- Two parallel steel sheets, 3 mm thick, carry the two bearings of each wheel axle. This part holds the sheets 50 mm apart, face to face, and lines their bores up.
- Both sheets have 10.1 mm laser-cut holes on the part's axis. The inner sheet is zinc-plated; the outer one is powder-coated, about 0.08 mm thick. At one of the two places on each side, the inner sheet's hole is 1 mm longer, to take up pitch error.
- The bores should agree within about 0.2 mm.
- Load: up to 300 N sideways between the sheets.
- A chain runs 24 mm from the axis between the sheets. On their far sides a bearing flange comes within 14 mm of it.
- Damp air, some chain dirt.
- 40 a year.

Screws alone would leave the sheets free to shift by their hole clearance, so the part has to be a spacer and a dowel in one. I turn it from 16 mm aluminium bar. The shoulders are 50 mm apart, and a 10 mm spigot at each end fits its hole, as cut, with 0.1 mm of play. Powder would close the outer sheet's hole to about 9.94 mm and keep the spigot out, so I ask that sheet's designer to call for a silicone plug in each of its two 10.1 mm holes while it is coated. The plugs leave the holes' edges bare, so these get a smear of grease before the stay goes in; its shoulder and the screw's washer then cover them.

The spigots are 2.5 mm long, 0.5 less than the sheet. A screw's washer therefore clamps the steel against the shoulder and never bottoms on the spigot.

Each end has an M6 thread 15 mm deep; the drilled holes stop well short of each other. Bending at a shoulder is 300 N x 25 mm = 7.5 N m, about 19 MPa in the bored 16 mm section. At 8 mm radius the body stays 16 mm clear of the chain.

The model, in CadQuery:

```python
"""Dowel stay."""

import cadquery as cq

THICK = 3
RUN_OUT = 4  # drilled depth under a blind thread
BASE_W = 288
WALL_X = BASE_W / 2 - THICK
BULKHEAD_X = 88
BAY_X = BULKHEAD_X + THICK
BAY = WALL_X - BAY_X
STAY_D = 16
DOWEL_D = 10  # for 10.1 holes, plugged while the outer sheet is powder-coated
DOWEL_L = 2.5


def turn(profile):
    """Revolves points (radius, z) about z."""
    return cq.Workplane("XZ").polyline(profile).close().revolve(360, (0, 0), (0, 1))


def blind_thread(d, core, depth):
    """A tapped hole, with the drill's run-out and point under it."""
    end = depth + RUN_OUT
    return turn([(0, 0), (d / 2, 0), (d / 2, depth), (core / 2, depth), (core / 2, end), (0, end + 0.3 * core)])


r, spigot, low, high = STAY_D / 2, DOWEL_D / 2, -DOWEL_L, BAY + DOWEL_L
stay = turn([(0, low), (spigot - 0.5, low), (spigot, low + 0.5), (spigot, 0), (r - 0.5, 0), (r, 0.5), (r, BAY - 0.5), (r - 0.5, BAY), (spigot, BAY), (spigot, high - 0.5), (spigot - 0.5, high), (0, high)])
thread = blind_thread(6, 5, 15).translate((0, 0, low))

result = stay.cut(thread).cut(thread.mirror("XY", (0, 0, BAY / 2)))
```
